A small lever on a dividing head slides a locking pin 6 mm forward and back. This shaft joins lever to pin. Depths are from the body's left face.

- Bore: 12 mm, 50.5 mm deep, entered from the left.
- The locking pin crosses at 45.5 mm depth, its axis 8.24 mm below the shaft's. It carries rack teeth of module 0.8 and 20°, with their pitch line 3.2 mm above its axis.
- An M5 screw at 21.5 mm depth, its tip 4.6 mm from the shaft's axis, must keep the shaft in.
- A 9 × 1.5 mm rubber ring in the bore gives friction to hold either position.
- The handle has an M6 stud 9 mm long and reaches 35 mm beyond it. Fingers need room behind it.
- With the pin back, a rack gap lies straight below the shaft, and the handle points forward and 15° up.
- Hand force is 60 N at the handle's end.
- Oil and chips; 1,500 a year.

The teeth must pass through the 12 mm bore, which limits the pinion. Twelve teeth of module 0.8 measure 11.68 mm over the tips. So few teeth would be undercut, so the profile is shifted by 0.3. The 6 mm of travel takes 72° of lever.

The handle's end is 40 mm from the axis, so 60 N gives 2.4 Nm, or 500 N at the 4.8 mm pitch radius. Small teeth under that load call for 16MnCr5, turned, hobbed, case-hardened and ground.

Behind the 9.3 mm of teeth, an 8 mm neck lies just below their roots and lets the hob run out. Its torsion is only 24 MPa. Bending counts for more: with the 20° thrust the teeth carry 532 N, 17.5 mm beyond the 12 mm journal, which makes 9.3 Nm and 185 MPa in the neck. The hardened steel's core, which yields at about 600 MPa, bears that.

The keeper screw runs in a groove 5.2 mm wide with a 9 mm floor. The rubber ring's groove has a 9.5 mm floor, which squeezes the ring by 0.25 mm.

Outside, the 18 mm head ends in a 20° cone. The M6 hole stands square to the cone, so the handle leans away from the body and leaves room for fingers. It lies 105° round from a tooth, to suit the rack.

The part in CadQuery (millimetres):

```python
"""Pinion shaft. Z runs outward from the body's left face, so depths are negative; X points down to the rack and -Y forward."""

from math import acos, cos, pi, radians, sin, tan
import cadquery as cq

PITCH = {3: 0.5, 4: 0.7, 5: 0.8, 6: 1, 8: 1.25, 10: 1.5, 12: 1.75}


def polar(r, angle):
    return r * cos(angle), r * sin(angle)


PLAY = 0.03
HEAD_D = 18
HEAD_L = 17
HEAD_CONE = 11
HEAD_SLOPE = radians(20)
NECK = 10
HANDLE_THREAD = 6
HANDLE_STUD = 9
PINION_HEAD = 6
PINION_RISE = 15
RACK_MODULE, PINION_TEETH, PINION_SHIFT, PINION_SHAFT, PINION_END, PINION_FACE = 0.8, 12, 0.3, 12, -50.3, 9.3
KEEPER_Z, FRICTION_Z = -21.5, -8  # grooves for the keeper screw and the rubber ring


def handle_seat(head_z, rise):
    """Where a handle stands on a lever's cone."""
    way, along = cq.Vector(*polar(1, radians(270 - rise)), 0), 4.5
    at = way * (HEAD_D / 2 - along * tan(HEAD_SLOPE)) + cq.Vector(0, 0, head_z + HEAD_L - HEAD_CONE + along)
    return cq.Plane(origin=at, normal=way * cos(HEAD_SLOPE) + cq.Vector(0, 0, sin(HEAD_SLOPE)))


def lever_head(z):
    top_d, top_z, edge, bevel = HEAD_D - 2 * HEAD_CONE * tan(HEAD_SLOPE), z + HEAD_L, 1, 0.4
    return [
        (NECK, z),
        (HEAD_D - 2 * edge, z),
        (HEAD_D, z + edge),
        (HEAD_D, z + HEAD_L - HEAD_CONE),
        (top_d + 2 * bevel * sin(HEAD_SLOPE), top_z - bevel * cos(HEAD_SLOPE)),
        (top_d - 2 * bevel, top_z),
        (0, top_z),
    ]


def groove(d, floor, z, width, beyond=None):
    return [(d, z), (floor, z), (floor, z + width), (beyond or d, z + width)]


PINION_D, PINION_NECK = RACK_MODULE * (PINION_TEETH + 2 + 2 * PINION_SHIFT), (8, PINION_END + PINION_FACE, 13)
PINION_CHAMFER = 0.5
KEEPER_GROOVE, FRICTION_GROOVE = (9, KEEPER_Z - 2.6, 5.2), (9.5, FRICTION_Z - 1, 2)
PINION = [
    (0, PINION_END),
    (PINION_D - 2 * PINION_CHAMFER, PINION_END),
    (PINION_D, PINION_END + PINION_CHAMFER),
    *groove(PINION_D, *PINION_NECK, PINION_SHAFT - PLAY),
    *groove(PINION_SHAFT - PLAY, *KEEPER_GROOVE),
    *groove(PINION_SHAFT - PLAY, *FRICTION_GROOVE),
    (PINION_SHAFT - PLAY, -1),
    (NECK, -1),
    *lever_head(PINION_HEAD),
]


def hobbed(body, module, teeth, z, width, shift=0):
    """Cuts 20 degree involute teeth; a tooth lies on +X. The backlash comes off the rack."""
    pitch_r, angle = module * teeth / 2, radians(20)
    base_r, tip_r, root_r = pitch_r * cos(angle), pitch_r + module * (1.1 + shift), pitch_r - module * (1.25 - shift)
    start = (pi / 2 - 2 * shift * tan(angle)) / teeth - tan(angle) + angle
    rolls = [(r, acos(min(base_r / r, 1))) for r in (root_r + (tip_r - root_r) * k / 6 for k in range(7))]
    left, right = ([polar(r, s * (start + tan(roll) - roll)) for r, roll in rolls] for s in (1, -1))
    gap = (
        cq.Workplane("XY", origin=(0, 0, z))
        .moveTo(*left[0])
        .spline(left[1:], includeCurrent=True)
        .threePointArc((tip_r, 0), right[-1])
        .spline(right[-2::-1], includeCurrent=True)
        .close()
        .extrude(width)
    )
    for k in range(teeth):
        body = body.cut(gap.rotate((0, 0, 0), (0, 0, 1), (k + 0.5) * 360 / teeth))
    return body


shaft = (
    cq.Workplane("XZ")
    .polyline([(d / 2, z) for d, z in PINION])
    .close()
    .revolve(360, (0, 0), (0, 1))
)
shaft = hobbed(shaft, RACK_MODULE, PINION_TEETH, PINION_END - 1, PINION_FACE + 2, PINION_SHIFT)

seat = handle_seat(PINION_HEAD, PINION_RISE)
pitch, depth = PITCH[HANDLE_THREAD], HANDLE_STUD + 1.5
thread = cq.Workplane(seat).circle(HANDLE_THREAD / 2).extrude(-depth)
core = cq.Workplane(seat).circle((HANDLE_THREAD - pitch) / 2).extrude(-(depth + 2 * pitch))

result = shaft.cut(thread).cut(core)
```
